In a thermal cycler this piece holds the heated sample block down on its heat pumps, forms a wipeable basin round it and carries the lid's hinge. Axes: x from the centre, y from the rear, z from the bench; mm.

- Block: flange 63 x 82, corner radius 5, z 106 to 111, centred at y 94; its upper part is 52 x 70. An O-ring stands 0.6 out of the flange's edge and must be squeezed.
- Two M5 bolts from below at x 0, y 35 and 153 pull down 630 N each; the block's flange pushes back up.
- Hinge post: foot at z 124, 55.4 wide, y 5 to 20.5, M4 through-screws at x ±16.8, y 14. The lid pulls up with 112 N at y 94.
- Sponge gasket, 81 x 101 outside and 4 wide, to be pressed to z 101.
- Housing: 3 thick wall, z 121 to 124, slides in round it from the front; its opening is 124 wide and ends at y 162.3.
- Cover above and tunnel roof below: M3 screws from above at x ±33, y 16.5 and 156.5; cover screws from below at x ±55.5, y 140.
- The screws from above enter standoffs on the tunnel roof. The rear two standoffs end at z 106; on the front two lies the core board, a circuit board with its top at z 99.6. Its plugs, between the front screws, need a gap in the front wall 56 wide and up to z 114.
- Lid's flat cable, 25.4 wide, passes at y 5.9, in a silicone grommet that is squeezed into a slot 28 x 3.2.
- Block at up to 100 °C for hours; wiped with ethanol.
- 1,500 a year.

Steady load beside a 100 °C block calls for a plastic that hardly creeps. PPS with 40% glass, injection moulded, does that and resists ethanol.

A lip 2.5 mm thick laps the block's flange by 4 mm all round. The two bolts load it with 1,260 N over about 274 mm, or 4.6 N/mm. At an arm of 2.3 mm that bends it to 4.6 x 2.3/(2.5²/6) = 10 MPa. The basin's floor works harder. It is 2.5 mm thick too and carries the same load on to the basin's wall, up to 9 mm from the middle of the lap, so it bends to 4.6 x 9/(2.5²/6) = 40 MPa, and to more at the ends beside the bolts. This PPS bears roughly 100 MPa for a short time at 100 °C. That leaves a margin against breaking, but a narrower one against creep: first mouldings must be held hot under the full bolt load to see how far the floor gives. The pocket clears the flange by 0.3 mm, which squeezes the O-ring by about 0.3 mm, and a sloped lead-in lets the ring enter.

The basin's wall runs down to z 101 and presses the gasket. The bolt bosses are bored 6.4 mm for threaded inserts, as the usual M5 insert wants. A 6 mm bore would be 0.4 mm too tight and could split the boss as the insert goes in. If the insert's maker gives another figure, the bores must follow it; about 2 mm of wall is left round them.

Ribs 2.4 mm thick run from under the hinge to the basin and carry the lid's moment. A low fence, 0.05 mm in front of the post's foot, sets the post square. A shelf at z 120.5 leaves 0.5 mm under the housing's wall as it slides in.

The part in build123d (millimetres):

```python
"""Retainer frame."""

from math import atan2, degrees
from build123d import *

WALL, THIN = 3, 2.5  # the housing's wall, and the walls of this part
TOP_Z = 124
BAY_X, BAY_Y = 62, 162.3  # half the width of the housing's opening, and its front end
PCB = 1.6
REAR_Y, RIM_X, RIM_Z = 1.5, 64.3, 107
SHELF_Z = TOP_Z - WALL - 0.5
CABLE_SLOT = (28, 3.2)
CABLE_Y = 5.9
DECK_SCREWS = [(-33, 16.5), (33, 16.5)]
FRAME_SCREWS = [(-33, 156.5), (33, 156.5)]
DECK_BOSSES, BOSS_Z = [(-55.5, 140), (55.5, 140)], 121
BASIN, BASIN_Z = (76, 96), 109.5
RIB_T, RIBS = 2.4, [((0, 14), (0, 44.5), RIM_Z), ((0, 143.5), (0, 153), RIM_Z), ((0, 14), (40, 14), RIM_Z),  # ends and lower edge
                    ((16.8, 3.2), (16.8, 44.5), RIM_Z), ((25, 3.2), (25, 44.5), 103), ((40, 3.2), (40, 52), 103)]
CORE_Y = 94
BLOCK = (63, 82)
BLOCK_R = 5
BLOCK_Z = 106
FLANGE_H = 5
SINK_Z = 96.6
SPONGE_FITTED = 1.4
CORE_BOARD_Z = SINK_Z + SPONGE_FITTED
BOLT_Y = 59
BOLTS = [(0, CORE_Y - BOLT_Y), (0, CORE_Y + BOLT_Y)]
SKIRT_Z = 86
FRAME_BOSSES = [(DECK_SCREWS, SKIRT_Z + 20), (FRAME_SCREWS, CORE_BOARD_Z + PCB)]  # the front two clamp the core board beside its plugs
LID_PIN = (14, 144)
BARREL_R = 6.5
HINGE_X = 27.7
GAP_X = 17.1
POST_FRONT = LID_PIN[0] + BARREL_R
POST_SCREWS = [(-16.8, LID_PIN[0]), (16.8, LID_PIN[0])]
CUT = Mode.SUBTRACT


def raised(face, z0, z1, taper=0):
    """The face drawn from z0 to z1; it narrows on the way by the taper."""
    with BuildPart() as body:
        extrude(Pos(0, 0, z0) * face, abs(z1 - z0), dir=(0, 0, z1 - z0))
    sides = lambda solid: [f for f in solid.faces() if f.bounding_box().size.Z > 0.01]
    neutral = Plane((0, 0, z0), z_dir=(0, 0, z1 - z0))
    return Part([s.draft(sides(s), neutral, taper) for s in body.solids()]) if taper else body.part


def slab(half_x, ys, z0, z1, r=0, taper=0, x=0):
    with BuildSketch() as face:
        with Locations((x, sum(ys) / 2)):
            RectangleRounded(2 * half_x, ys[1] - ys[0], r) if r else Rectangle(2 * half_x, ys[1] - ys[0])
    return raised(face.sketch, z0, z1, taper)


def core_slab(size, grow, z0, z1, r, taper=0):
    """A slab about the middle of the block."""
    return slab(size[0] / 2 + grow, (CORE_Y - size[1] / 2 - grow, CORE_Y + size[1] / 2 + grow), z0, z1, r + grow, taper)


def posts(places, d, z0, z1, taper=0):
    with BuildSketch() as face:
        with Locations(*places):
            Circle(d / 2)
    return raised(face.sketch, z0, z1, taper)


def plug_way():
    return slab(28, (BAY_Y - 1, BAY_Y + 5), RIM_Z, RIM_Z + 7, taper=3)


def rib(a, b, z):
    """Under the retainer frame: it takes the moment of the lid from the hinge to the basin."""
    a, b = Vector(a), Vector(b)
    with BuildSketch() as face:
        with Locations((a + b) / 2):
            Rectangle((b - a).length, RIB_T, degrees(atan2((b - a).Y, (b - a).X)))
    return raised(face.sketch, TOP_Z - 1, z, 0.5)


def retainer_moulding():
    lip_z, seal_z = BLOCK_Z + FLANGE_H, CORE_BOARD_Z + PCB + SPONGE_FITTED
    with BuildPart() as frame:
        add(slab(RIM_X, (REAR_Y, BAY_Y + 2.3), RIM_Z, SHELF_Z, taper=0.5))
        add(slab(BAY_X - 0.3, (REAR_Y + 0.15, BAY_Y - 0.3), SHELF_Z, TOP_Z))
        add(slab(RIM_X - THIN, (REAR_Y + THIN, BAY_Y - 0.2), RIM_Z, SHELF_Z - THIN, taper=0.5), mode=CUT)
        add(slab(BAY_X - 0.3 - THIN, (REAR_Y + THIN + 0.15, BAY_Y - 0.3 - THIN), SHELF_Z - THIN, TOP_Z - THIN), mode=CUT)
        add(plug_way(), mode=CUT)
        for a, b, z in RIBS:
            add([rib(a, b, z), rib((-a[0], a[1]), (-b[0], b[1]), z)])
        add(core_slab(BASIN, THIN, seal_z, TOP_Z - 1, 8, -2))
        add(core_slab(BASIN, 0, seal_z, BASIN_Z - THIN, 8, 1), mode=CUT)
        add(core_slab(BASIN, 0.2, BASIN_Z, TOP_Z + 1, 8, -2), mode=CUT)
        add(core_slab(BLOCK, 0.3 + THIN, BASIN_Z, lip_z + THIN, BLOCK_R, 3))
        add(core_slab(BLOCK, 0.3, BASIN_Z - THIN, lip_z, BLOCK_R, 0.5), mode=CUT)
        add(core_slab(BLOCK, 0.8, BASIN_Z - THIN, BASIN_Z - THIN + 1.2, BLOCK_R, 25), mode=CUT)  # lead-in for the O-ring
        add(core_slab(BLOCK, -4, lip_z, lip_z + THIN, BLOCK_R + 3), mode=CUT)
        add(posts(BOLTS, 11, TOP_Z - 1, RIM_Z, 0.5))
        add(posts(BOLTS, 5.6, RIM_Z, TOP_Z - THIN, 0.5), mode=CUT)
        add(posts(POST_SCREWS, 9.5, TOP_Z - 1, RIM_Z, 0.5))
        add(posts(POST_SCREWS, 4.6, RIM_Z, TOP_Z, 0.5), mode=CUT)
        for places, z in FRAME_BOSSES:
            add(posts(places, 8, TOP_Z - 1, z, 0.5))
            add(posts(places, 3.5, z, TOP_Z, -0.5), mode=CUT)
        with Locations(*[(x, y, TOP_Z) for x, y in FRAME_SCREWS]):
            CounterSinkHole(1.7, 3.4, 2, 90)
        add(posts(DECK_BOSSES, 10, TOP_Z - 1, BOSS_Z - 2, 1))
        add(posts(DECK_BOSSES, 6.3, BOSS_Z, TOP_Z, -1), mode=CUT)
        add(posts(DECK_BOSSES, 3.3, BOSS_Z - 2, BOSS_Z), mode=CUT)
        add(Pos(0, CABLE_Y, TOP_Z - THIN) * card(*CABLE_SLOT, 1, THIN), mode=CUT)
        add(slab(HINGE_X - 0.7, (POST_FRONT + 0.05, POST_FRONT + 2), TOP_Z, TOP_Z + 1.5))  # fence that sets the hinge post square
        add(slab(GAP_X - 1, (REAR_Y + 0.5, REAR_Y + THIN), TOP_Z, TOP_Z + 2))
    return frame.part


def card(w, h, r, t, band=0):
    """A flat rounded piece, or a frame of that band's width."""
    with BuildPart() as piece:
        with BuildSketch():
            RectangleRounded(w, h, r)
            if band:
                RectangleRounded(w - 2 * band, h - 2 * band, max(r - band, 1), mode=CUT)
        extrude(amount=t)
    return piece.part


with BuildPart() as frame:
    add(retainer_moulding())
    with Locations(*[Pos(*place, RIM_Z) * Rot(180, 0, 0) for place in BOLTS]):
        Hole(3.2, 9.5)  # for the usual M5 threaded insert

result = frame.part
```
